Core of a handbrake lever. Datum: pivot axis; X along the grip, Y up, Z right (mm).

- Pivot: a 17 mm hub is welded in.
- Brake rod: its pin has a 6.5 mm tail at (14.5, -51) and pulls 2.2 kN. The rod's eye runs from Z -0.3 rightward.
- Pawl: right face at Z -7.1, on a 6 mm rivet at (74, 13.5) carrying 1.45 kN. A guide rivet, also 6 mm, sits at (62, 30.9).
- Release rod, 9.4 × 4 mm, slides inside along Y 74.5. Its 7 mm peg crosses to the pawl at (84, 39.5) and moves 6 mm rearward.
- Hand at X 232, Y 74.5: 400 N up, 200 N sideways. The grip leaves about 23 × 26 mm inside, to X 250; an M5 screw enters from below at X 189, Z 1.5.
- Shroud: needs a straight seat from (34, 53), rising 23.5° for 58 mm, with an edge at Z 9.5 to snap under between X 54 and 76. Behind that seat, a rib of the shroud stands on a level stretch at Y 53, from X 17 to 27.
- Lowered, it rests on a stop at about (71, -32), whose face rises 30° in a plane 63 mm from the pivot.
- 300,000 a year.

The rod's eye and the pawl lie on opposite sides of the arm, in planes that a flat plate can't serve. I press the arm from 3 mm S355, cold-forming grade, with a 3.5 mm step between the two areas.

Toward the grip it becomes a channel 14 mm wide and 19 to 21 mm high. A flat blade of that height would reach 200 N × 67 mm / 31 mm³ = 430 MPa under the side push; the channel sees about 50. The release rod runs inside it. The upper flange continues back over the body as the shroud's seat, with a wider ear for the snap. The lower one breaks off for about 57 mm, where the step runs out through the edge; a separate flange behind that gap lands on the stop.

Round the rod pin the edge is a flat lug of 10 mm radius, and a 4.5 mm relief separates it from the lower flange, so no bend ends beside the loaded hole. The peg's slot also ends the button's stroke. The arm is tapped for the grip screw and plated after the hub is welded in.

CAD program (CadQuery, mm):

```python
"""Arm."""

import cadquery as cq
from math import atan2, cos, degrees, dist, pi, radians, remainder, sin, sqrt, tan

SHEET = 2.5
ARM_T, ARM_R = 3, 2.5
PLAY = 0.1
WEB_Z = -4
ARM_Z = -0.5


def polar(r, angle, about=(0, 0)):
    return about[0] + r * cos(radians(angle)), about[1] + r * sin(radians(angle))


def turned(point, angle):
    return polar(point[1], angle + 90, polar(point[0], angle))


GRIP_Y, ARM_END = 74.5, 250
CHANNEL_Z = ARM_T - WEB_Z
CHANNEL_TIP, CHANNEL_TAPER = 9.5, 0.6  # half its height at the tip
FLANGE_SLOPE, FLANGE_OFFSET = 30, 63
ROD_PIN_AT = (14.5, -51)
LUG_R = 10  # the arm's edge round the rod pin, behind its head
FLANGE_START, RELIEF_R = 6, 4.5  # where the lower flange begins, and the round relief between it and that lug
PAWL_AT, PEG_AT = (74, 13.5), (84, 39.5)
PEG_D, STROKE = 7, 6
RAIL_AT, RAIL_L, RAIL_RISE = (35, 50), 58, 23.5  # the stretch of the upper flange that the shroud sits on
EAR_X, EAR_Z = (54, 76), 9.5  # there the flange is wider, for the shroud's barb
GRIP_SCREW_AT = (189, 1.5)


def channel_half(x):
    return CHANNEL_TIP + (ARM_END - x) * tan(radians(CHANNEL_TAPER))


def in_channel(x, side):
    """A point on the inner face of the channel's upper (1) or lower (-1) flange."""
    return x, GRIP_Y + side * (channel_half(x) - ARM_T)


def on_flange(along, out=0, lever=0):
    """A point beside the outer face of the arm's lower flange, with the lever at that angle."""
    return turned((along, -FLANGE_OFFSET - out), FLANGE_SLOPE + lever)


ARM_OUTLINE = [(-13, 0.5, 12), (ROD_PIN_AT[0] - LUG_R, -41, 10), (*polar(LUG_R * sqrt(2), 225, ROD_PIN_AT), LUG_R),
               (*polar(LUG_R / cos(radians(30)), 300, ROD_PIN_AT), LUG_R - 0.5), (*on_flange(FLANGE_START, -10), RELIEF_R), on_flange(FLANGE_START, 2),
               on_flange(67, 2), (*on_flange(67, -6), 1.5), (88, -12, 2), (98.5, -7.5, 6), (116.5, 29.5, 1.5), (126, 24.5), (165, 58), (ARM_END, 58), (ARM_END, 90), (80, 90),
               (12, 60), (12, 47.5, 5)]
ARM_WALLS = [on_flange(-45, 4), (*on_flange(-9, 4), 10), (*on_flange(-2, -ARM_T), 4), on_flange(76, -ARM_T), (115, 18), (130, 47, 25), (*in_channel(157, -1), 18),
             in_channel(ARM_END + 5, -1), in_channel(ARM_END + 5, 1), (*in_channel(148, 1), 30), (*polar(RAIL_L, RAIL_RISE, RAIL_AT), 40),
             (*RAIL_AT, 40), (8, RAIL_AT[1]), (-30, 47)]
WEB = [(21, -42.5, 4), (135, 23.5, 20), (300, 23.5, 20), (300, 113, 20), (-60, 113, 20), (-60, 42, 20), (52, 42, 20), (52, 11, 20)]
WEB_SLOPE, STEP_R = 36, 7
HUB_D = 17
GUIDE_R = 69.3
GUIDE_WAY = 26.5
GUIDE_AT = polar(GUIDE_R, GUIDE_WAY)
PIN_TAIL_D = 6.5
RIVET_D = 6
SCREW_D = 5


def outline(corners):
    """A sketch through corners, each rounded by its third number."""
    points = [c[:2] for c in corners]
    sketch = cq.Sketch().polygon([*points, points[0]])
    for x, y, r in (c for c in corners if len(c) == 3):
        sketch = sketch.reset().vertices(cq.selectors.NearestToPointSelector((x, y, 0))).fillet(r)
    return sketch.reset()


def widened(corners, by):
    """Rounded corners, given counterclockwise, with the sides between them moved outward."""
    wide = []
    for before, (x, y, r), after in zip([corners[-1], *corners], corners, [*corners[1:], corners[0]]):
        heading = atan2(y - before[1], x - before[0])
        turn = remainder(atan2(after[1] - y, after[0] - x) - heading, 2 * pi)
        out = degrees(heading + turn / 2) - 90
        wide.append((*polar(by / cos(turn / 2), out, (x, y)), r + by if turn > 0 else r - by))
    return wide


def prism(corners, z0=-50, z1=50):
    return cq.Workplane("XY", origin=(0, 0, z0)).placeSketch(outline(corners)).extrude(z1 - z0)


def plan(corners):
    """All that lies over or under corners (x, z)."""
    return cq.Workplane("XZ").placeSketch(outline(corners)).extrude(150, both=True)


def edge_near(part, *point):
    vertex = cq.Vertex.makeVertex(*point)
    return min(part.edges().vals(), key=lambda e: e.distance(vertex))


def stepped(corners, z0, z1, slope, radius):
    """A slab whose face at z0 rises smoothly to z1 inside corners."""
    way = 1 if z1 > z0 else -1
    slab = prism([(-200, -200), (400, -200), (400, 200), (-200, 200)], z0 - 45 * way, z0)
    foot_corners = widened(corners, abs(z1 - z0) / tan(radians(slope)))
    step = (
        cq.Workplane("XY", origin=(0, 0, z1))
        .placeSketch(outline(corners), outline(foot_corners).moved(cq.Location((0, 0, z0 - z1))))
        .loft(ruled=True)
    )
    # The step's edges at both levels, without the slab's own rim
    foot, brow = (cq.selectors.BoxSelector((-100, -100, z - 1), (350, 150, z + 1)) for z in (z0, z1))
    return slab.union(step).edges(foot + brow).fillet(radius)


def arm_punch():
    punch = stepped(WEB, ARM_Z, WEB_Z, WEB_SLOPE, STEP_R).intersect(prism(ARM_WALLS, -20, 12))
    edges = [edge_near(punch, *on_flange(30, -ARM_T), ARM_Z), *[edge_near(punch, *in_channel(200, s), WEB_Z) for s in (1, -1)]]
    return punch.newObject(edges).fillet(ARM_R)


def bore(at, d, plane="XY"):
    return cq.Workplane(plane, origin=at).circle(d / 2).extrude(1.5 * SHEET, both=True)


def arm_holes():
    return [bore((0, 0, ARM_Z), HUB_D + PLAY), bore((*ROD_PIN_AT, ARM_Z), PIN_TAIL_D), *[bore((*p, WEB_Z), RIVET_D) for p in (PAWL_AT, GUIDE_AT)]]


def arm_slots():
    """Both ends and the width: the side hole, and the slot that guides and stops the release rod's peg."""
    return [((25, 19.5), (31, 21), 10), ((PEG_AT[0] - STROKE + 0.25, PEG_AT[1]), (PEG_AT[0] + 1, PEG_AT[1]), PEG_D + 0.5)]


def slot(a, b, width):
    angle = degrees(atan2(b[1] - a[1], b[0] - a[0]))
    return (
        cq.Workplane("XY")
        .center((a[0] + b[0]) / 2, (a[1] + b[1]) / 2)
        .slot2D(dist(a, b) + width, width, angle)
        .extrude(10, both=True)
    )


# The sheet on the punch, cut to its outline
arm = arm_punch().solids().shell(ARM_T).intersect(prism(ARM_OUTLINE))

# The flanges fall away at the tip, to lead the handle on
edge = plan([(-20, -10), (ARM_END + 4, -10), (ARM_END + 4, CHANNEL_Z - 2), (ARM_END - 4, CHANNEL_Z), (-20, CHANNEL_Z)])
ear = plan([(EAR_X[0] - 12, 0), (EAR_X[1] + 12, 0), (EAR_X[1], EAR_Z, 3), (EAR_X[0], EAR_Z, 3)]).intersect(prism([(0, 40), (100, 40), (100, 90), (0, 90)]))
arm = arm.intersect(edge.union(ear))

grip_screw = (GRIP_SCREW_AT[0], GRIP_Y - channel_half(GRIP_SCREW_AT[0]) + ARM_T / 2, GRIP_SCREW_AT[1])
for hole in [*arm_holes(), bore(grip_screw, SCREW_D, "XZ"), *[slot(*s) for s in arm_slots()]]:
    arm = arm.cut(hole)

result = arm
```
